Each string of an electric guitar ends its sounding length on one of these: 18,000 a year, handled by sweaty palms. Datum is the scale's end on a flat steel plate, where strings of 0.23 to 1.07 mm lie 10.8 mm apart and cross 8.7 to 9.6 mm up, adjustable by 1 mm either way. The string rises through the plate 15.5 mm behind the datum and pulls with up to 72 N. The point where it leaves the part must be movable from 1 mm ahead of the datum to 5.5 mm behind, by an M3 screw from a lip whose inner face is 31 mm behind, 6 to 7.1 mm up, with a spring around the screw.

Six small identical blocks per guitar suit die-casting, so the saddle is zinc with draft on its sides. Its holes are drilled and tapped M3 afterwards, and it is chromed.

It is 10.5 mm wide, which leaves 0.3 mm between neighbours. A long slot, 10.5 × 3.2 mm at the bottom, lets the string come up through the block at every length setting. The string then climbs a V groove over a 4 mm radius, which avoids a sharp kink. The ramp below the arc rises at 65° and runs out through the underside. A 42° ramp would kink the string once the saddle is set more than 1 to 2 mm behind the datum, and worst when set right back: there the string leans on the front of its 3.2 mm hole in the plate, and would come up at 62 to 66° and bend by 20 to 24° over the ramp's sharp foot. With the 65° ramp it comes up at about 62° at most, with the saddle at its highest, and touches only the arc. The V centres every gauge, so one casting serves all six strings.

Two screws through the front set the height and tilt, right beside the crown where the string presses. They stand 5.8 mm apart to clear the groove, so the outer wall beside each is only about 0.7 mm just below the rounded top edge; it carries little, since the load runs down the thread.

The rear hole takes the length screw and opens into the slot, so the screw's end has somewhere to go.

The part in FreeCAD (millimetres):

```python
"""Saddle. The string comes up through the slot and over the crown, and leaves at x = 0; the V centres every gauge.

The origin moves with the saddle: x = 0 lies between 1 mm ahead of the scale's end and 5.5 mm behind it,
and z = 0 is the underside, which stands 3 to 4.1 mm above the plate at the middle of the height setting.
"""

import math

import FreeCAD as App
import Part
from FreeCAD import Vector

SADDLE_FRONT, SADDLE_REAR, SADDLE_W, SADDLE_H, GROOVE_DEPTH = 2.5, -22, 10.5, 6, 0.6
SADDLE_SLOT, SADDLE_SLOT_W, RAMP_W, HEIGHT_SCREWS = (-16, -5.5), 3.2, 1.3, [(-2.5, -2.9), (-2.5, 2.9)]
SADDLE_CROWN_R, SADDLE_RISE, SADDLE_FALL = 4, 65, 10  # the string's V groove: its arc, and its slopes in degrees behind and before it; the string comes up at 62 at most
SADDLE_CROWN_Z = SADDLE_H - GROOVE_DEPTH - SADDLE_CROWN_R
drilled = True

X, Y, Z = Vector(1, 0, 0), Vector(0, 1, 0), Vector(0, 0, 1)


def prism(points, direction):
    return Part.Face(Part.makePolygon(points + points[:1])).extrude(direction)


def cone_sector(x, y, r1, r2, start, angle):
    centre = Vector(x, y, 0)
    return Part.makeCone(r1, r2, SADDLE_H, centre, Z, angle).rotated(centre, Z, start)


rise, fall = math.radians(SADDLE_RISE), math.radians(SADDLE_FALL)
ramp = -SADDLE_SLOT[1]
crown_start = Vector(-SADDLE_CROWN_R * math.sin(rise), 0, SADDLE_CROWN_Z + SADDLE_CROWN_R * math.cos(rise))
crown_end = Vector(SADDLE_CROWN_R * math.sin(fall), 0, SADDLE_CROWN_Z + SADDLE_CROWN_R * math.cos(fall))
foot = crown_start - Vector(math.cos(rise), 0, math.sin(rise)) * ramp
front = crown_end + Vector(math.cos(fall), 0, -math.sin(fall)) * SADDLE_FRONT
path = Part.Wire(
    [
        Part.LineSegment(foot, crown_start).toShape(),
        Part.Arc(crown_start, Vector(0, 0, SADDLE_CROWN_Z + SADDLE_CROWN_R), crown_end).toShape(),
        Part.LineSegment(crown_end, front).toShape(),
    ]
)
w = RAMP_W / 2
up = Vector(-math.sin(rise), 0, math.cos(rise))
section = [foot + Y * a + up * b for a, b in [(0, 0), (w, w), (w + 0.2, 4), (-w - 0.2, 4), (-w, w)]]
groove = path.makePipeShell([Part.makePolygon(section + section[:1])], True, False)

corner = 1
inset = SADDLE_H * math.tan(math.radians(1.5))
rear_x, front_x, side_y = SADDLE_REAR + corner, SADDLE_FRONT - corner, SADDLE_W / 2 - corner
lengthwise = prism(
    [
        Vector(SADDLE_REAR, -side_y, 0),
        Vector(SADDLE_FRONT, -side_y, 0),
        Vector(SADDLE_FRONT - inset, -side_y, SADDLE_H),
        Vector(SADDLE_REAR + inset, -side_y, SADDLE_H),
    ],
    Y * (2 * side_y),
)
crosswise = prism(
    [
        Vector(rear_x, -SADDLE_W / 2, 0),
        Vector(rear_x, SADDLE_W / 2, 0),
        Vector(rear_x, SADDLE_W / 2 - inset, SADDLE_H),
        Vector(rear_x, -SADDLE_W / 2 + inset, SADDLE_H),
    ],
    X * (front_x - rear_x),
)
corners = [
    cone_sector(x, y, corner, corner - inset, start, 90)
    for x, y, start in [
        (front_x, side_y, 0),
        (rear_x, side_y, 90),
        (rear_x, -side_y, 180),
        (front_x, -side_y, 270),
    ]
]
saddle = lengthwise.multiFuse([crosswise] + corners).removeSplitter().Solids[0]
top = [f for f in saddle.Faces if f.BoundBox.ZMin > SADDLE_H - 0.01][0]
saddle = saddle.makeFillet(0.5, top.Edges)

r1 = SADDLE_SLOT_W / 2
r2 = r1 + SADDLE_H * math.tan(math.radians(2.5))
slot_rear, slot_front = SADDLE_SLOT[0] + r1, SADDLE_SLOT[1] - r1
slot = prism(
    [
        Vector(slot_rear, -r1, 0),
        Vector(slot_rear, r1, 0),
        Vector(slot_rear, r2, SADDLE_H),
        Vector(slot_rear, -r2, SADDLE_H),
    ],
    X * (slot_front - slot_rear),
).multiFuse(
    [
        cone_sector(slot_rear, 0, r1, r2, 90, 180),
        cone_sector(slot_front, 0, r1, r2, 270, 180),
    ]
).removeSplitter()
saddle = saddle.cut(slot).cut(groove)
if drilled:
    for x, y in HEIGHT_SCREWS:
        saddle = saddle.cut(Part.makeCylinder(1.5, SADDLE_H, Vector(x, y, 0)))
    saddle = saddle.cut(
        Part.makeCylinder(1.5, SADDLE_SLOT[0] - SADDLE_REAR + 2, Vector(SADDLE_REAR, 0, SADDLE_H / 2), X)
    )

result = saddle.removeSplitter()
Part.show(result)
```
